Design the hollow stub on which one side of a robot's wrist turns in its fork. A gear carries the other side.

Distances are from the wrist's middle, along the bend axis:
- The wrist is aluminium. Its side face lies at 33 mm and has a 42 mm bore. The stub may reach 9 mm into it at most, as a motor lies behind.
- The fork's cheek runs from 35 to 44 mm, with a 47 mm bore. The stub goes in through this bore, with the wrist already in the fork.
- In it sits a ball bearing of 35 × 47 × 7 mm, from 37 to 44 mm. Its inner ring is 38.8 mm across outside.
- Two cables and their plugs pass through the stub, which needs a clear way of 22 mm or more.
- The wrist swings ±120°. Radial load on the bearing: 600 N.
- The stub must not work loose, and nothing may stand out beyond 44 mm.

12 a year.

Cables and bearing settle nearly everything here; the load hardly counts. I turn the stub from 6061, the wrist's kind of metal, so that the press fit keeps its grip as the arm warms up.

One end is 42.07 mm across and 8 mm long, pressed into the 42 mm bore. A 2 mm collar, 46 mm across, stops it on the wrist's face. It ends where the cheek begins, and is narrower than the cheek's 47 mm bore, so it passes through on its way in and can't rub there. Then comes a 38 mm shoulder, which touches only the bearing's inner ring. The seat of 35.01 mm fills the ring's 7 mm and ends flush at 44 mm.

The bore is 26 mm, with chamfered ends to spare the cables. That leaves 4.5 mm of wall under the bearing. At 600 N and a lever of 7.5 mm the stress there is under 2 MPa, so I could open the bore well past the 22 mm asked for.

The model, in FreeCAD:

```python
"""Trunnion. z = 0 is the wrist's side face, 33 mm from the wrist's middle; z runs outward along the bend axis."""

import FreeCAD as App
import Part
from FreeCAD import Vector

OUT_5 = 31.5
RECESS = 1.5  # the gear on the other side sits this deep in the wrist
FOREARM_NEAR = 44
WRIST_HALF = OUT_5 + RECESS
TRUNNION_D, SUPPORT = 42, (35, 47, 7)
Z = Vector(0, 0, 1)


def outline(*corners):
    """A face in the XZ plane through corners (x, z); a third number chamfers the corner."""
    points, ends = [Vector(c[0], 0, c[1]) for c in corners], []
    for i, (p, corner) in enumerate(zip(points, corners)):
        if len(corner) > 2:
            u = (points[i - 1] - p).normalize()
            v = (points[(i + 1) % len(points)] - p).normalize()
            ends += [p + u * corner[2], p + v * corner[2]]
        else:
            ends.append(p)
    return Part.Face(Part.makePolygon(ends + ends[:1]))


def turn(*corners):
    """Revolves a profile of (diameter, z, corner) about z."""
    return outline(*[(c[0] / 2, *c[1:]) for c in corners]).revolve(Vector(0, 0, 0), Z, 360)


seat = FOREARM_NEAR - WRIST_HALF - SUPPORT[2]
part = turn((26, -8, 1), (TRUNNION_D + 0.07, -8, 0.6), (TRUNNION_D + 0.07, 0), (46, 0, 0.3), (46, 2, 0.3), (38, 2), (38, seat), (SUPPORT[0] + 0.01, seat),
            (SUPPORT[0] + 0.01, seat + SUPPORT[2], 0.5), (26, seat + SUPPORT[2], 1))

result = part
Part.show(result)
```
